A vacuum bellows hangs on a cord. When the cord's pull reaches about 5 N, this moving piece must lift off its seat and let air in.

Depths are from the valve body's outer face:
- The body's bore is 7 mm. A 90° seat narrows it to a 4.8 mm throat, from 11.8 to 12.9 mm deep. The body ends at 14 mm.
- An O-ring, 3 mm bore and 1.5 mm cord, seals with its middle at 12.25 mm and must rise with the piece.
- A spring of 6 mm outside and 5 mm inside diameter presses on the piece at 10.5 mm.
- A screw with a 4.6 mm hole fills the first 4 mm.
- The 1.5 mm cord passes through 2.15 mm outside the face.

At least 4 mm² must stay open for air all the way. Worst pull: 10 N. 100 a year.

One piece does it all: eye, stem, spring seat and seal carrier. Printed resin suits this mix of round and flat shapes. With the eye on the supports, gland and stem stay smooth.

The 4 mm stem passes spring and screw. A 6.4 mm flange, 1 mm thick, takes the spring. Below it a 3.1 mm gland, 1.6 mm wide, stretches the O-ring slightly, and a 4.2 mm nose keeps the ring on when it lifts.

Each diameter leaves 0.3 mm all round for air. The tightest ring is at the screw: 0.785 x (4.6² - 4²) = 4.05 mm².

Outside, the stem is flattened to 2 mm with a 2.2 mm hole for the cord. At 10 N the material beside the hole sees about 3 MPa.

The part in build123d (millimetres):

```python
"""Pull valve. The eye for the tie, on a poppet that a spring holds shut. A pull of 5 N lifts it and lets air in, so the bellows can't pull harder at any length.
The O-ring lies in a gland and rises with it; the air passes through the screw, round the poppet and round its nose, 4 mm2 at the least.
z points out of the valve body, whose outer face is at z = 5: a depth of 10.5 is z = -5.5."""

from build123d import *

RING_T = 2.5
STACKED = 4
STACK_L = STACKED * RING_T
TIE_R = 2.35
TIE_L = 6
PIVOT_Z = -23
BODY_Z = (-9, 5)
SETTER_L = 4
SPRING_L = 6.5
STEM_D, POPPET_D, POPPET_T, GLAND_D, GLAND_W, NOSE_D, NOSE_L, EYE_T, EYE_HOLE = 4, 6.4, 1, 3.1, 1.6, 4.2, 0.8, 2, 2.2
SPRING_Z = BODY_Z[1] - SETTER_L - SPRING_L
EYE_Z = -PIVOT_Z - STACK_L + RING_T - TIE_L - TIE_R
ON_END = (Align.CENTER, Align.CENTER, Align.MIN)

gland, top = SPRING_Z - POPPET_T, EYE_Z + EYE_HOLE / 2 + STEM_D / 2
with BuildPart() as valve:
    with BuildSketch(Plane.XZ) as stem:
        Polygon((0, gland - GLAND_W - NOSE_L), (NOSE_D / 2, gland - GLAND_W - NOSE_L), (NOSE_D / 2, gland - GLAND_W), (GLAND_D / 2, gland - GLAND_W), (GLAND_D / 2, gland),
                (POPPET_D / 2, gland), (POPPET_D / 2, SPRING_Z), (STEM_D / 2, SPRING_Z), (STEM_D / 2, top), (0, top), align=None)
        chamfer([ends.sort_by(Axis.X)[-1] for ends in (stem.vertices().group_by(Axis.Y)[0], stem.vertices().group_by(Axis.Y)[-1])], 0.4)
    revolve(axis=Axis.Z)
    with Locations([(0, side * (EYE_T + STEM_D) / 2, EYE_Z - EYE_HOLE) for side in (-1, 1)]):
        Box(2 * STEM_D, STEM_D, top, align=ON_END, mode=Mode.SUBTRACT)
    with Locations(Pos(Z=EYE_Z) * Rot(X=90)):
        Hole(EYE_HOLE / 2)

result = valve.part
```
